This fixed part of a car engine's belt tensioner carries its pivot, spring and end stops. Heights are from the engine's face, angles anticlockwise from the free arm, which swings 35° clockwise. An M10 bolt on the axis clamps a steel tube with 20 kN (13.04 mm tail, shoulder at 18 mm, tail rolled out to 16 mm between heights 1.8 and 3); the engine also has a 10 mm hole at radius 21 mm, 0°. The arm's cup (bore 51 mm, rim at 4.8 mm) has stop faces at about ±29.7°, radii 30 to 34 mm, bringing a proof load of 75 N·m from the pulley; its 6 mm service pin, at radius 35 mm and 270°, must lock at 34° against 880 N. A right-hand coil (mean 39, wire 6 × 5, pitch 5.6 mm) starts at 165°, height 11.3 mm, and pushes 1,600 N through a 1 mm steel heel, whose band stands at 7.3 mm. Expect dust; 100,000 a year.

Everything here stands on one plate at different heights, which a die-cast A380 part gives in one shot. The plate's edge is 4 mm thick.

- **Stop:** the arm's faces are about 59° apart, so a 24° tang leaves 35°. It overlaps them by 8 mm. At 75 N·m it sees 2,340 N, about 63 MPa at its root.
- **Pin:** cast on, 10 mm across and cored. 75/0.021 = 3,570 N on 69 mm² is 52 MPa in shear.
- **Spring seat:** three ribs are stepped to the coil's pitch, so the coil's plain end rests on all three. A butt takes the end's push.
- **Boss:** 25 mm across, to carry the tube's shoulder.
- **Dust:** a spigot enters the cup by 2.5 mm with 0.8 mm round it, a labyrinth without drag.
- **Lock:** an ear holds a 6.2 mm hole at 236°, where the arm's pin arrives at 34°.

The mounting face and pin are milled first as the datum, then the tube's seat and shoulder in one set-up.

The model, in FreeCAD:

```python
"""Base."""

import FreeCAD as App
import Part
from FreeCAD import Vector
from math import cos, pi, radians, sin, tan

FACE = 60  # from the engine to the arm's face
TRAVEL = 35  # from the free stop to the lift stop
DRAFT = 1
RIB_DRAFT = 3
RELIEF_DRAFT = 15
RIB = 3
FILLET = 1
RIB_FILLET = 0.6
CHAMFER = 0.5
EDGE_BREAK = 0.3
KEY_PLAY = 0.3
GAP = 0.8
CUP_D = 57.5
PARTING = 1.5
BLEND = 5
LUG_FLANK = 8
LUG_CORNER = 4
CUP_BORE = 51
STOP_ANGLE = 28
BASE_D, TAB_ANGLE, TAB_REACH, TAB_W = 54.5, 89, 31, 3.5
LEDGE, SPIGOT_H, STOP_H = 4, 2.5, 8  # the plate's edge, and how far spigot and tang overlap the cup
SEAT_BOSS_D, SEAT_H, SEAT_D, STAKE_ROOM_D, STAKE_ROOM = 25, 18, 13, 18, 3
PAD_D, RING_BORE, BACK_RELIEF, RELIEF_ARC = 30, 44, 2.5, (22, 315)
PIN_D, PIN_H, PIN_AT, PIN_LEAD, PIN_CORE = 10, 4.5, 21, 1, 3.5
TANG_ROOT, TANG_REACH, EAR_REACH, EAR_SPAN = 30, 34, 37, 55
LOCK_AT = 35
LOCK_HOLE = 6.2
LOCK_REACH = 42.5
LOCK_TIP = 13
LOCK_ANGLE, LOCK_LIFT = 270, TRAVEL - 1
WIRE_W = 6
WIRE_H = 5
COIL_D = 39
PITCH = 5.6
WIRE_ANGLE, WIRE_LIFT = 165, 4  # the middle of the wire's lower end, over the floor
RESTS = (30, 150, 270)  # degrees along the wire from each end
REST_REACH = 21
BUTT_REACH = 23
BUTT_W = 8
BAND_T = 1
RIM = LEDGE + GAP
FLOOR = RIM + SPIGOT_H
CUP_DEPTH = FACE - RIM
COIL_INSIDE, COIL_OUTSIDE = (COIL_D - WIRE_W) / 2, (COIL_D + WIRE_W) / 2
HEEL_FOOT, HEEL_TOP = FILLET, WIRE_LIFT + WIRE_H / 2
WIRE_START = FLOOR + WIRE_LIFT


def polar(radius, angle, z=0):
    return Vector(radius * cos(radians(angle)), radius * sin(radians(angle)), z)


def lean(height, angle):
    return height * tan(radians(angle))


def rest_rise(along):
    """How far a rest, so many degrees from the wire's end, stands beyond the middle of that end."""
    return PITCH * (along / 360 - RIB / 2 / (2 * pi * COIL_INSIDE)) - WIRE_H / 2


def section(*corners, x=0):
    """A half section revolved about the upright at x: corners are (radius, z) or (radius, z, fillet)."""
    points = [Vector(x + c[0], 0, c[1]) for c in corners]
    profile = Part.Face(Part.makePolygon(points + points[:1]))
    body = profile.revolve(Vector(x, 0, 0), Vector(0, 0, 1), 360)
    for c in corners:
        if len(c) == 3:
            edges = [
                e
                for e in body.Edges
                if isinstance(e.Curve, Part.Circle)
                and abs(e.Curve.Radius - c[0]) < 1e-3
                and abs(e.Curve.Center.z - c[1]) < 1e-3
            ]
            body = body.makeFillet(c[2], edges)
    return body


def sector(inner, outer, start, end, z=0):
    middle = (start + end) / 2
    a, b = polar(inner, start, z), polar(outer, start, z)
    c, d = polar(outer, end, z), polar(inner, end, z)
    return Part.Wire([
        Part.LineSegment(a, b).toShape(),
        Part.Arc(b, polar(outer, middle, z), c).toShape(),
        Part.LineSegment(c, d).toShape(),
        Part.Arc(d, polar(inner, middle, z), a).toShape(),
    ])


def plate(outline):
    """A thin plate with its top face at the outline."""
    return Part.Face(outline).extrude(Vector(0, 0, -1))


def uprights(thin):
    """The upright edges of a thin plate."""
    return [e for e in thin.Edges if e.BoundBox.ZLength > 0.5]


def top_face(body):
    return max(body.Faces, key=lambda f: f.CenterOfMass.z)


def drafted(outline, height, angle):
    """The outline extruded to the height and narrowing by the draft."""
    end = outline.makeOffset2D(-lean(height, angle)).translated(Vector(0, 0, height))
    return Part.makeLoft([outline, end], True, True)


def join(body, feature, radius):
    """The body with the feature added, and a fillet along the edges where the two meet."""

    def shared(edge):
        middle = Part.Vertex(edge.valueAt((edge.FirstParameter + edge.LastParameter) / 2))
        return all(part.distToShape(middle)[0] < 1e-3 for part in (body, feature))

    joined = body.fuse(feature)
    return joined.makeFillet(radius, [e for e in joined.Edges if not e.Degenerated and shared(e)])


def lug_plan(body_d, angle, reach, width, blend):
    """A round body with a lug, which has that width at its tip."""
    tip = width / 2
    root = tip + lean(reach - COIL_OUTSIDE, LUG_FLANK)
    lug = plate(Part.makePolygon([
        Vector(COIL_OUTSIDE, -root),
        Vector(reach, -tip),
        Vector(reach, tip),
        Vector(COIL_OUTSIDE, root),
        Vector(COIL_OUTSIDE, -root),
    ]))
    lug = lug.makeFillet(LUG_CORNER, [e for e in uprights(lug) if e.CenterOfMass.x > body_d / 2])
    body = Part.makeCylinder(body_d / 2, 1, Vector(0, 0, -1)).fuse(lug).removeSplitter()
    body = body.makeFillet(blend, [e for e in uprights(body) if e.CenterOfMass.x < body_d / 2])
    return body.rotated(Vector(0, 0, 0), Vector(0, 0, 1), angle)


def back_relief():
    """The hollow between the mounting pads; it leaves the plate solid at pin and tang"""
    plan = plate(sector(PAD_D / 2, RING_BORE / 2, *RELIEF_ARC))
    plan = plan.makeFillet(2 * FILLET, uprights(plan))
    hollow = drafted(top_face(plan).OuterWire, BACK_RELIEF, RELIEF_DRAFT)
    return hollow.makeFillet(FILLET, top_face(hollow).Edges)


def block(x, y, length, width, top, draft, angle):
    """A drafted block from the rim to the top, centred at x and y, then turned about the upright."""
    height = top - RIM
    inset = lean(height, draft)
    # a wedge narrows along its y, which is then turned upright
    wedge = Part.makeWedge(0, 0, 0, inset, inset, length, height, width, width - inset, length - inset)
    wedge = wedge.rotated(Vector(0, 0, 0), Vector(1, 0, 0), 90)
    wedge = wedge.translated(Vector(x - length / 2, y + width / 2, RIM))
    return wedge.rotated(Vector(0, 0, 0), Vector(0, 0, 1), angle)


def base_spring_seat():
    """Rests for the bottom coil, and the butt on which the wire's end clamps the heel of the shoe's band"""
    boss = SEAT_BOSS_D / 2 - 2
    for along in RESTS:
        top = WIRE_START + rest_rise(along)
        spread = lean(top - RIM, RIB_DRAFT)
        yield block(
            (boss + REST_REACH) / 2, 0,
            REST_REACH - boss + 2 * spread, RIB + 2 * spread,
            top, RIB_DRAFT, WIRE_ANGLE + along,
        )
    top, heel = FLOOR + HEEL_TOP - KEY_PLAY, FLOOR + HEEL_FOOT
    spread = lean(heel - RIM, DRAFT)
    butt = block(
        (SEAT_D + CUP_D) / 4, -BAND_T - BUTT_W / 2,
        (CUP_D - SEAT_D) / 2 + 2 * spread, BUTT_W + 2 * spread,
        top, DRAFT, WIRE_ANGLE,
    )
    yield butt.common(
        section((0, RIM), (BUTT_REACH + spread, RIM), (BUTT_REACH - lean(top - heel, DRAFT), top), (0, top))
    )


taper, spigot = lean(CUP_DEPTH - PARTING, DRAFT), CUP_BORE / 2 - GAP
tab = Part.makeBox(TAB_REACH, TAB_W, 1, Vector(0, -TAB_W / 2, -1))
tab = tab.rotated(Vector(0, 0, 0), Vector(0, 0, 1), TAB_ANGLE)
ears = plate(sector(COIL_OUTSIDE, EAR_REACH, (-TRAVEL - EAR_SPAN) / 2, (EAR_SPAN - TRAVEL) / 2))
plan = lug_plan(BASE_D, LOCK_ANGLE - LOCK_LIFT, LOCK_REACH - taper, LOCK_TIP, BLEND)
plan = plan.multiFuse([tab, ears]).removeSplitter()
# the corners of tab and ears, all to the right of the lug
plan = plan.makeFillet(RIB_FILLET, [e for e in uprights(plan) if e.CenterOfMass.x > -3])

# Plate with the position tab and two ears
base = drafted(top_face(plan).OuterWire, LEDGE, RIB_DRAFT).cut(
    Part.makeCylinder(LOCK_HOLE / 2, LEDGE, polar(LOCK_AT, LOCK_ANGLE - LOCK_LIFT))
)

# The spigot makes a dust labyrinth inside the cup; the tang stands outside it, between the arm's stops
root = LEDGE - 1
spread = lean(RIM - root, DRAFT)
base = join(
    base,
    section((0, root), (spigot + spread, root), (spigot - lean(SPIGOT_H, DRAFT), FLOOR), (0, FLOOR)),
    RIB_FILLET,
)
tang = drafted(
    sector(TANG_ROOT, TANG_REACH, -STOP_ANGLE, STOP_ANGLE - TRAVEL, z=root).makeOffset2D(taper + spread),
    RIM + STOP_H - root,
    DRAFT,
)
base = join(base, tang, RIB_FILLET)

# Boss for the tube, and spring seat
foot = SEAT_BOSS_D / 2 + lean(SEAT_H - RIM, RIB_DRAFT)
base = join(base, section((0, RIM), (foot, RIM), (SEAT_BOSS_D / 2, SEAT_H), (0, SEAT_H)), FILLET)
for rib in base_spring_seat():
    base = join(base, rib, RIB_FILLET)

# Mounting pads, and the pin that locates the base and takes its torque to the engine
base = base.cut(back_relief())
pin, core = PIN_D / 2, PIN_CORE / 2
base = join(
    base,
    section((0, -PIN_H), (pin - PIN_LEAD, -PIN_H), (pin, PIN_LEAD - PIN_H), (pin, 1), (0, 1), x=PIN_AT),
    CHAMFER,
)
base = base.cut(
    section((0, -PIN_H), (core, -PIN_H), (core - lean(PIN_H + LEDGE, RIB_DRAFT), LEDGE, FILLET), (0, LEDGE), x=PIN_AT)
)

# Seat of the pivot tube, and room for its staked tail
base = base.cut(
    section((0, 0), (STAKE_ROOM_D / 2, 0), (STAKE_ROOM_D / 2, STAKE_ROOM, CHAMFER), (SEAT_D / 2, STAKE_ROOM),
            (SEAT_D / 2, SEAT_H - EDGE_BREAK), (SEAT_D / 2 + EDGE_BREAK, SEAT_H), (0, SEAT_H))
)

result = base
Part.show(result)
```
